Close the servo's opening in the lower skin of a drone's right tail panel, flush with the skin, and let the servo's arm out.

Take the servo's output axis as datum: x up the panel, y aft. The opening is 63 x 46 with 4 mm corners, centred at x 18.5, y -7.5, in a skin 1 mm thick. The skin's inner face is that of a symmetrical four-digit NACA section, 134 long and 13 thick, whose leading edge is at y -51, and the outer surface lies 1 mm outside it. Under the opening lies a rim, 0.19 mm inside the skin's inner face. It has pilot holes for 2.2 mm tapping screws at x -9 and 46, y -26 and 11.

The arm is 2 mm thick and 5 mm wide. It swings in the plane x 0, from 20° one way to 28° the other, about the axis, which is 7.4 mm inside the outer surface.

Air load is about 1 N. It lives outdoors and comes off for servo changes. Yearly need: 100.

Flush means curved, and the load is trifling, so this is a thin shell of sintered PA12, painted.

Its outer face is the panel's own section. Its inner face lies 0.16 mm inside the skin's, which makes it 1.16 mm thick and lets it rest on the rim without standing proud. The outline is 0.3 mm smaller than the opening all round, so it lifts out after painting.

At the surface the arm moves 7.4 x tan 28° = 3.9 mm, and half its width adds 2.8 mm, so it needs 6.7 mm to either side. The slot is 4 x 22 mm, which leaves about 4 mm beyond that at each end and 1 mm on each face of the arm. Water can enter there, but the slot is on the underside.

Four 2.5 mm holes take the tapping screws. Their centres are at least 3.7 mm from the edge.

CAD program (build123d, mm):

```python
"""Right tail servo cover. The origin lies on the panel's leading edge: the servo's axis and arm are at x 70, y 52, z 0, and the cover's outside looks toward -z."""

import functools
import math
from collections import namedtuple
from build123d import *

SKIN = 1.0  # wall of wing and tail
BOND = 0.19  # glue line under a formed skin, and between an upper and a lower one
FAR = 1000
TAPPING_CLEAR = 2.5
Foil = namedtuple("Foil", "x nose chord thick rise camber sag", defaults=(0, 0.02, 0))  # the sag fades out toward the trailing edge
TAIL_RIBS = (160, 280)
Surface = namedtuple("Surface", "root tip hinge_y hinge_z flap_from flap_to servo_x web_y ears")
FIN = Surface(Foil(40, 0, 135, 15, 0, 0), Foil(400, 0, 135, 15, 0, 0), 92, 0, 41, 399, 70, 81, TAIL_RIBS)
LINK = 40
SERVO_WINDOW = (18.5, -7.5, 63, 46)  # x, y, length, width, from the servo's arm
SERVO_COVER_SCREWS = [(x, y) for x in (-9, 46) for y in (-26, 11)]


def facing(point, way):
    return Plane(point, z_dir=way).location


def on_surface(solid, start, way):
    """Where a ray from outside meets the solid; z points out of it."""
    point, normal = min(((p, n) for face in solid.faces() for p, n in face.find_intersection_points(Axis(start, way))), key=lambda hit: (hit[0] - Vector(start)).length)
    return facing(point, normal if normal.dot(Vector(way)) < 0 else -normal)


def drum(d, z0, z1):
    return Solid.make_cylinder(d / 2, z1 - z0, Plane.XY.offset(z0))


def bore(d, z0, z1):
    """Cuts a hole along z at the current locations."""
    add(drum(d, z0, z1), mode=Mode.SUBTRACT)


def window(x, y, width, length, corner=None, z=(-FAR, FAR)):
    """An upright prism with round corners; a slot or a hole if no corner is given."""
    with BuildSketch(Plane.XY.offset(z[0])) as outline:
        with Locations((x, y)):
            if corner:
                RectangleRounded(width, length, corner)
            elif width == length:
                Circle(width / 2)
            else:
                SlotOverall(max(width, length), min(width, length), rotation=90 * (length > width))
    return Solid.extrude(outline.face().moved(Pos(0, 0, z[0])), (0, 0, z[1] - z[0]))


def foil_at(ends, x):
    a, b = ends[:2]
    return Foil(*(u + (v - u) * (x - a.x) / (b.x - a.x) for u, v in zip(a, b)))


def foil_point(row, way, u, out):
    """A point of the upper (way 1) or lower (-1) side at the share u * u of the chord, lying "out" outside the skin's inner face."""
    chord = row.chord - SKIN

    def inner(u):
        s = u * u
        half = 5 * (row.thick - 2 * SKIN) * (0.2969 * u - 0.126 * s - 0.3516 * s**2 + 0.2843 * s**3 - 0.1036 * s**4)
        camber = row.camber * chord * (1 - ((s - 0.4) / (0.4 if s < 0.4 else 0.6)) ** 2)
        sag = row.sag * (1 - (max(s - 0.3, 0) / 0.7) ** 1.8)
        return Vector(row.x, row.nose + SKIN + chord * s, row.rise + camber - sag + way * half)

    along = (inner(u + 1e-5) - inner(u)).normalized()
    return inner(u) + (Vector(0, -1, 0) if u == 0 else Vector(0, 0, way) if u == 1 else Vector(0, -along.Z, along.Y) * way) * out


def share(row, y):
    return math.sqrt((y - row.nose - SKIN) / (row.chord - SKIN))


def foil_side(row, way, out, u0=0, u1=1):
    return Edge.make_spline([foil_point(row, way, u0 + (u1 - u0) * k / 12 if k < 12 else u1, out) for k in range(13)], parameters=list(range(13)))


def foil(row, out=SKIN, y0=None, y1=None):
    """A section's outline: the skin's outer face, or any depth in it; cut square at y0 and y1 if they are given."""
    upper, lower = (foil_side(row, way, out, share(row, y0) if y0 else 0, share(row, y1) if y1 else 1) for way in (1, -1))
    return Wire([upper, lower, *(Edge.make_line(upper @ end, lower @ end) for end in (1, 0) if (upper @ end - lower @ end).length > 1e-6)])


def wing_piece(ends, x0, x1, out=SKIN, y0=None, y1=None):
    return Solid.make_loft([foil(foil_at(ends, x), out, y0, y1) for x in (x0, x1)], ruled=True)


def servo_place(surface):
    return Pos(surface.servo_x, surface.hinge_y - LINK, surface.hinge_z)


def servo_window(surface, grow=0):
    x, y, length, width = SERVO_WINDOW
    return servo_place(surface) * window(x, y, length + 2 * grow, width + 2 * grow, 4 + grow, (-40, 0))


@functools.cache
def cover_screws(surface):
    outside = wing_piece(surface, surface.root.x, surface.tip.x)
    return [on_surface(outside, (servo_place(surface) * Pos(x, y, -50)).position, (0, 0, 1)) for x, y in SERVO_COVER_SCREWS]


def servo_cover(surface):
    x = surface.servo_x
    with BuildPart() as cover:
        add(wing_piece(surface, x - 20, x + 60) & servo_window(surface, -0.3))
        add(wing_piece(surface, x - 21, x + 61, -BOND + 0.03, y1=surface.hinge_y), mode=Mode.SUBTRACT)
        add(servo_place(surface) * window(0, 0, 4, 22), mode=Mode.SUBTRACT)  # the arm's slot
        with Locations(*cover_screws(surface)):
            bore(TAPPING_CLEAR, -3, 2)
    return cover.part


@functools.cache
def make_right_tail_servo_cover():
    return servo_cover(FIN)


result = make_right_tail_servo_cover()
```
